- Carries and guards a motor cable, 14 mm in diameter, where it crosses two beams under a cart's deck.
- Datum: the first beam's back. The beams' flat tops are 60 wide: 0 to 60, and 500 to 560.
- The deck is 100 above those tops.
- The cable enters and leaves in free bends, beyond the beams.
- Each end takes a push-in rubber bush that narrows the bore by 2 mm all round.
- It goes in while the frame is being welded, before painting; the cable is drawn through later.
- 120 a year.

Plain steel tube does this job: it welds to the beams, spans the 440 mm between them unsupported and shrugs off a dropped tool. Plastic conduit would need clips and would not stand the welding.

I take 25 mm tube with a 2 mm wall. Its bore is 21 mm, and 17 inside the bushes, so a 14 mm cable pulls through with 1.5 mm all round. The length is 700 mm. It stands 60 mm past the first beam and 80 past the second, so the cable starts to bend clear of the steel edges. The tube is sawn square and deburred, with no other work.

The part in build123d (millimetres):

```python
"""Short conduit, drawn upright along z. z = 0 is its sawn end before the first beam; that beam's back, the brief's datum, lies at z = 60."""

from build123d import *

CONDUIT_D = 25
CONDUIT_WALL = 2
CONDUIT_BORE = CONDUIT_D - 2 * CONDUIT_WALL
CONDUITS = {"supply": (-60, 60, 1800), "motor": (-60, -56, 700), "front alarm": (-60, -160, 1800), "rear alarm": (-1740, -400, 1250)}  # x, y, length
UP = (Align.CENTER, Align.CENTER, Align.MIN)
outside = CONDUIT_D
inside = CONDUIT_BORE
length = CONDUITS["motor"][2]

with BuildPart() as length_of_tube:
    Cylinder(outside / 2, length, align=UP)
    Hole(inside / 2)

result = length_of_tube.part
```
